Please design the top and rear wall of the housing over a robot's battery and electronics. Drips and spray must stay out.

Heights are from the deck, y to the rear from the robot's middle. The side walls' inner faces are 540 mm apart. Their top edges fall from 493 mm high at y = -24 to 338 at y = 590, where they drop straight to the deck. Between them stands a front wall, its rear face at y = -25, which is welded to the top's front edge.

In the rear wall a door, 476 × 324 mm, is centred 168 high. It has M4 screws at x = ±70 and ±210, 151 above and below its centre, and at x = ±227, 55 above and below. A battery 424 mm wide and 262 high passes there. Two M6 screws hold the housing, at x = ±248, 20 high.

A control console, 532 mm wide, stands on top from y = 268 to 410 and is seal welded to it all round. Its leads come down over a width of 140 mm, and nuts 31 mm across are fitted from below. We make 40 a year.

A seam at the top rear edge would lie where the water runs off, so top and wall are one sheet with one fold. It is 5052 aluminium, 2 mm, laser-cut, 540 mm wide to fit between the side walls and be welded to them. The 14° slope carries water to the rear, but what falls ahead of the console meets its front and runs off over the sides, so the seams there must be unbroken.

The doorway is 432 × 280 mm. That leaves the battery 4 mm on each side and 18 in height, and gives the door 22 mm of lap all round for its gasket. Twelve 5.4 mm holes take pressed-in M4 nuts, as 2 mm sheet is too thin to tap.

A 180 × 70 mm slot under the console passes the leads and the nuts. The console covers it, and the weld round the console's foot holds back the water that runs down the roof, so it stays dry. The two holes for the housing's screws are 7.5 mm, to allow for welding errors.

The wall ends flush on the deck, and with no seal spray would creep in under its whole 540 mm. So once the housing is screwed down, and before the door goes on, its foot gets a 4 mm bead of polyurethane sealant along the outside, which runs on along the feet of the side walls. The door's lower edge is only 6 mm above the deck, and a thicker bead could stick to it. The bead has to be cut and laid anew whenever the housing comes off, but the battery comes out through the door without that.

CAD program (build123d, mm):

```python
"""Housing roof. Roof and rear wall."""

from build123d import *

RIGHT = (1, 0, 0)
CLINCH = {3: (4.2, 6.3, 1.5), 4: (5.4, 7.9, 2), 5: (6.4, 8.7, 2)}  # self-clinching nuts: hole, collar, height
OVERSIZE = {4: 5.5, 6: 7.5}  # clearance holes that meet a welded part
SKIN = 2


def grid(xs, ys):
    return [(x, y) for x in xs for y in ys]


def pair(size):
    return (size, -size)


SHROUD = [(-308, 0), (-308, 970), (-200, 970), (-34, 815), (-34, 770)]
HOUSING_W = 544
ROOF = [(-33, 495), (590, 338), (590, 0)]
SEAL_T = 7
HOUSING_FRONT = SHROUD[-1][0] + SEAL_T
CONSOLE_FRONT = 268
CONSOLE_REAR = 410
ROOF_SLOT_Y, ROOF_SLOT = (CONSOLE_FRONT + CONSOLE_REAR) / 2, (180, 70)  # inside the console, which is seal welded to the roof all round
TAB_HOLE = 20
HOUSING_SCREWS = grid(pair(248), (TAB_HOLE,))
DOOR_W, DOOR_H, DOOR_Z, DOOR_LAP = 476, 324, 168, 22  # the battery passes it
DOOR_HOLES = grid((-210, -70, 70, 210), pair((DOOR_H - DOOR_LAP) / 2)) + grid(pair((DOOR_W - DOOR_LAP) / 2), pair(55))


def outline(plane, points, radii=None):
    """A polygon on a plane; radii rounds the corners that it numbers."""
    with BuildSketch() as shape:
        with BuildLine():
            Polyline(*points, close=True)
        make_face()
        for k, r in (radii or {}).items():
            fillet(shape.vertices().sort_by_distance((*points[k], 0))[0], r)
    return plane * shape.sketch


def folded(plane, points, t, r=None):
    """The section of a bent sheet that lies to the left of a line; r is the inside radius."""
    line = [Vector(p) for p in points]
    ways = [(b - a).normalized() for a, b in zip(line, line[1:])]
    lefts = [Vector(-w.Y, w.X) for w in ways]
    inner = [p + (a + b) * (t / (1 + a.dot(b))) for p, a, b in zip(line, lefts[:1] + lefts, lefts + lefts[-1:])]
    radii = {}
    for k, (a, b) in enumerate(zip(ways, ways[1:]), 1):
        turns_left = a.cross(b).Z > 0
        radii[k], radii[2 * len(line) - 1 - k] = (r or t) + t * turns_left, (r or t) + t * (not turns_left)
    return outline(plane, [(p.X, p.Y) for p in line + inner[::-1]], radii)


def roof_z(y):
    (y0, z0), (y1, z1) = ROOF[:2]
    return z0 + (z1 - z0) * (y - y0) / (y1 - y0)


ROOF_WAY = Plane(origin=(0, ROOF_SLOT_Y, roof_z(ROOF_SLOT_Y)), x_dir=RIGHT, z_dir=(0, ROOF[0][1] - ROOF[1][1], ROOF[1][0] - ROOF[0][0]))

wall, edge = ROOF[2][0], HOUSING_FRONT + SKIN + SKIN * ROOF_WAY.z_dir.Y
with BuildPart() as roof:
    extrude(folded(Plane.YZ, [ROOF[2], ROOF[1], (edge, roof_z(edge))], SKIN), HOUSING_W / 2 - SKIN, both=True)  # a 4 mm bead outside seals its foot to the deck
    with BuildSketch(Plane.XZ.offset(-wall)):
        with Locations((0, DOOR_Z)):
            RectangleRounded(DOOR_W - 2 * DOOR_LAP, DOOR_H - 2 * DOOR_LAP, 10)
            with Locations(*DOOR_HOLES):
                Circle(CLINCH[4][0] / 2)
        with Locations(*HOUSING_SCREWS):
            Circle(OVERSIZE[6] / 2)
    extrude(amount=SKIN, mode=Mode.SUBTRACT)
    with BuildSketch(ROOF_WAY):  # into the console
        SlotOverall(*ROOF_SLOT)
    extrude(amount=-SKIN, mode=Mode.SUBTRACT)

result = roof.part
```
